Patch cords need a level path across the front of a 19-inch rack, between patch panels. Design the 2U piece that holds them; two a rack, 4,000 a year.

It mounts to EIA-310: a space 88.9 mm high, panel width 482.6 mm, and four #12-24 screws on columns 465.1 mm apart and rows 76.2 mm apart. Screw heads are 10.8 mm across and need a driver from the front. The opening between the uprights is 451 mm wide.

Cords up to 8 mm thick enter and leave upward and downward all along the path, and some must pass through to the rear. A snap-on cover, 374 mm long, closes the front. Its legs are 63.9 mm apart over their outsides, and their hooks 67.1 mm. It must not slide off endways. The cords weigh up to 5 kg.

The piece is a panel and a cord trough in one, folded from a single sheet of 2 mm DC01. The panel is 88.1 mm high, for 0.8 mm of play in its 2U.

The trough is 64 mm deep and 430 mm wide, which leaves about 12 mm between its ends and the screw heads for a driver. Ten slots, 15 mm wide at 40 mm pitch, divide its top and bottom into fingers, so an 8 mm cord can drop in every 40 mm. Two windows, 88 x 68 mm, lead to the rear.

Lips at the fingertips keep cords in and hold the cover. They are 12 mm long and leave 64.1 mm between rows: the legs enter with 0.2 mm of play and the hooks catch by 1.5 mm a side. The end fingers have 15 mm lips, 375 mm apart, that stop the cover from sliding.

It is laser-cut, with reliefs where the trough's bends meet the ears. The lips are bent first, then the finger rows. Edges are brushed round and powder-coated.

CAD program (FreeCAD, mm):

```python
"""Horizontal manager. Horizontal manager, 2U: a panel with two windows and two rows of lipped fingers."""

import FreeCAD as App
import Part
from FreeCAD import Vector

SIDES = (-1, 1)
U = 44.45
U_HOLES = (6.35, 22.225, 38.1)
COLUMN_X, PANEL_W, PANEL_GAP = 232.55, 482.6, 0.8
EAR_HOLE, EAR_SLOT = 6.5, 9.5
BRACKET_T = 2
DUCT_W, DUCT_H, DUCT_WINDOW, DUCT_WINDOW_X = 430, 2 * U - PANEL_GAP, (88, 68), 121
DUCT_D, DUCT_LIP, DUCT_ROOT, DUCT_SLOT, DUCT_PITCH, DUCT_SLOTS = 64, 12, 24, 15, 40, 10
DUCT_STOP, DUCT_OPEN = 15, (DUCT_SLOTS - 1) * DUCT_PITCH + DUCT_SLOT  # the end fingers' longer lips stop the cover

X, Y, Z = Vector(1, 0, 0), Vector(0, 1, 0), Vector(0, 0, 1)


def ear_holes(units):
    """The four outer EIA-310 holes of a panel, about its middle."""
    return [(side * COLUMN_X, end * (units * U / 2 - U_HOLES[0])) for side in SIDES for end in SIDES]


def block(length, width, height, x=0, y=0, z=0):
    """A box standing on z, its base centred on x, y."""
    return Part.makeBox(length, width, height, Vector(x - length / 2, y - width / 2, z))


def rounded(box, axis, radius):
    """The box with its four edges along the axis filleted."""
    edges = [e for e in box.Edges if abs(e.tangentAt(e.FirstParameter).dot(axis)) > 0.99]
    return box.makeFillet(radius, edges)


def ear_slot(x, y, depth):
    """A slot along X with round ends, up from z = 0."""
    r = EAR_HOLE / 2
    c = (EAR_SLOT - EAR_HOLE) / 2
    outline = [
        Part.LineSegment(Vector(x - c, y - r, 0), Vector(x + c, y - r, 0)),
        Part.Arc(Vector(x + c, y - r, 0), Vector(x + c + r, y, 0), Vector(x + c, y + r, 0)),
        Part.LineSegment(Vector(x + c, y + r, 0), Vector(x - c, y + r, 0)),
        Part.Arc(Vector(x - c, y + r, 0), Vector(x - c - r, y, 0), Vector(x - c, y - r, 0)),
    ]
    return Part.Face(Part.Wire([g.toShape() for g in outline])).extrude(Vector(0, 0, depth))


t = BRACKET_T
panel = rounded(block(PANEL_W, DUCT_H, t), Z, 2)
for side in SIDES:
    panel = panel.cut(block(DUCT_W + 3 * t, 6 * t, t, y=side * DUCT_H / 2))  # bend reliefs
for x, y in ear_holes(2):
    panel = panel.cut(ear_slot(x, y, t))

# folded channel, inside bend radius t
inside = rounded(block(DUCT_W, DUCT_H - 2 * t, DUCT_D - 2 * t, z=t), X, t)
duct = rounded(block(DUCT_W, DUCT_H, DUCT_D), X, 2 * t)
duct = duct.cut(inside)
duct = duct.cut(block(DUCT_W, DUCT_H - 2 * DUCT_STOP, t, z=DUCT_D - t))
duct = duct.cut(block(DUCT_OPEN, DUCT_H - 2 * DUCT_LIP, t, z=DUCT_D - t))

windows = [rounded(block(*DUCT_WINDOW, t, x=side * DUCT_WINDOW_X), Z, 3) for side in SIDES]
slots = [
    rounded(block(DUCT_SLOT, DUCT_H, DUCT_D, x=(i - (DUCT_SLOTS - 1) / 2) * DUCT_PITCH, z=DUCT_ROOT), Y, 6)
    for i in range(DUCT_SLOTS)
]

result = panel.fuse(duct).removeSplitter()
for tool in windows + slots:
    result = result.cut(tool)
result = result.removeSplitter()
Part.show(result)
```
